The end handle of a jack's crank is held still in one hand while the crank's rod turns inside it.

- The rod is 15 mm in diameter.
- On the crank side the rod has a shoulder 20 mm wide. At its end it has a riveted head, 20 mm in diameter and 3 mm thick. The faces that hold the grip are 93.5 mm apart.
- The head must not rub the palm.
- The hand steadies about 170 N sideways.
- It is used wet or cold, and gets dropped on gravel.
- It goes on over the rod's plain end, before the head is formed.
- 100,000 are needed each year.

Polypropylene suits a handle that gets wet and dropped, but it must be an impact copolymer, as the plain homopolymer turns brittle near 0 °C. At this volume an injection mould pays. A plain tube's 9 mm wall would sink and cool slowly, so it is cored from the outer end to walls of 3 to 4 mm.

The grip is 100 mm long and thickest at 42 mm from its outer end. The mould parts there, and both halves draw off easily. A 3 mm flange at the crank end has the 15.4 mm bore that runs on the rod, and six ribs behind it stiffen the shell.

Both ends are recessed, to 21.5 mm at the crank end and 24 mm at the outer end. The rod's shoulder sits in one, and the head lies 2 mm below the outer face in the other. Total end play is 1 mm. Draft draws the ribs away from the rod towards the outer end, so the grip rocks slightly there, and the head bears only on the ribs' tips.

The outer recess is the wider one so that the ribs rest on the rod. At 21.5 mm, the rocking would bring the head's rim against the recess's sides after 0.6 mm, before the ribs reach the rod at 1.2 mm. About half of the 170 N would then fall on one rib, over some 1 mm²: near 80 MPa, where polypropylene yields at 25 to 30 MPa. At 24 mm the rim has 1.9 mm to move, which leaves 0.7 mm for a riveted head that comes out wide or off centre; 23 mm would leave only 0.2 mm. The grip rocks by about 1 mm in 90, which matches the ribs' draft, so a rib lies along the rod: 20 mm of it, touching over a strip 0.3 mm wide, takes the 85 N at about 14 MPa.

CAD program (OpenSCAD, mm):

```openscad
// Grip. From the outer end to the mouth: a shell with a flange at the mouth, and ribs that stand on the flange.

$fn = 96;
eps = 0.01;

ROD_HEAD_H = 3;
GRIP_D = 33;
GRIP_MOUTH_D = 30;
GRIP_END_D = 32;
GRIP_L = 100;
GRIP_BELLY = 42; // the belly is measured from the outer end
GRIP_RECESS_D = 21.5; // at the mouth
GRIP_RECESS_H = 2;
HEAD_RECESS_D = 24; // at the outer end: the ribs reach the rod before the head's rim reaches the sides
GRIP_BORE = 15.4; // cored from the outer end
GRIP_WALL = 3;
GRIP_DRAFT = 0.6;
GRIP_RIBS = 6; // ribs guide it on the rod, whose head lies sunk in its end
GRIP_SINK = 2;
GRIP_PLAY = 0.5;

CHAMFER = 1;
FILLET = 1;

recess = GRIP_L - GRIP_RECESS_H;
flange = recess - GRIP_WALL;
core = GRIP_END_D / 2 - GRIP_WALL;

// the side leaves the belly at the draft angle and bulges outward from its chord
run = (GRIP_D - GRIP_MOUTH_D) / 2;
rise = GRIP_L - GRIP_BELLY;
side_r = norm([run, rise]) / 2 / sin(atan2(run, rise) - GRIP_DRAFT);
side_c = [GRIP_D / 2, GRIP_BELLY] - side_r * [cos(GRIP_DRAFT), sin(GRIP_DRAFT)];

// the fillet at the mouth touches the side at this angle
mouth_a = asin((GRIP_L - FILLET - side_c.y) / (side_r - FILLET));
mouth_c = side_c + (side_r - FILLET) * [cos(mouth_a), sin(mouth_a)];

// the fillet between the cored wall and the flange
core_c = [
    core - (flange - FILLET) * tan(GRIP_DRAFT) - FILLET / cos(GRIP_DRAFT),
    flange - FILLET
];

rib_l = core + 1.2 - GRIP_BORE / 2;

function arc(c, r, a1, a2, steps = 12, last = 12) =
    [for (i = [0:last]) let (a = a1 + (a2 - a1) * i / steps) c + r * [cos(a), sin(a)]];

module profile() {
    end = [GRIP_END_D / 2, 0];
    side = [GRIP_D / 2, GRIP_BELLY] - end;
    polygon(concat(
        [end - [CHAMFER, 0], end + CHAMFER * side / norm(side)],
        arc(side_c, side_r, GRIP_DRAFT, mouth_a, last = 11),
        arc(mouth_c, FILLET, mouth_a, 90),
        [
            [GRIP_RECESS_D / 2, GRIP_L],
            [GRIP_RECESS_D / 2, recess],
            [GRIP_BORE / 2, recess],
            [GRIP_BORE / 2, flange]
        ],
        arc(core_c, FILLET, 90, GRIP_DRAFT),
        [[core, 0]]
    ));
}

module shell() {
    rotate_extrude() profile();
}

module ribs() {
    narrowing = 2 * flange * tan(GRIP_DRAFT);
    for (i = [0:GRIP_RIBS - 1])
        rotate([0, 0, i * 360 / GRIP_RIBS])
            translate([GRIP_BORE / 2 + 0.05 + rib_l / 2, 0, flange + eps])
                mirror([0, 0, 1])
                    linear_extrude(
                        height = flange + eps,
                        scale = [1 - narrowing / rib_l, 1 - narrowing / GRIP_WALL]
                    )
                        square([rib_l, GRIP_WALL], center = true);
}

module head() {
    h = GRIP_SINK + ROD_HEAD_H + GRIP_PLAY;
    slope = tan(2 * GRIP_DRAFT);
    translate([0, 0, -eps])
        cylinder(
            h = h + eps,
            r1 = HEAD_RECESS_D / 2 + eps * slope,
            r2 = HEAD_RECESS_D / 2 - h * slope
        );
}

difference() {
    union() {
        shell();
        ribs();
    }
    head();
}
```
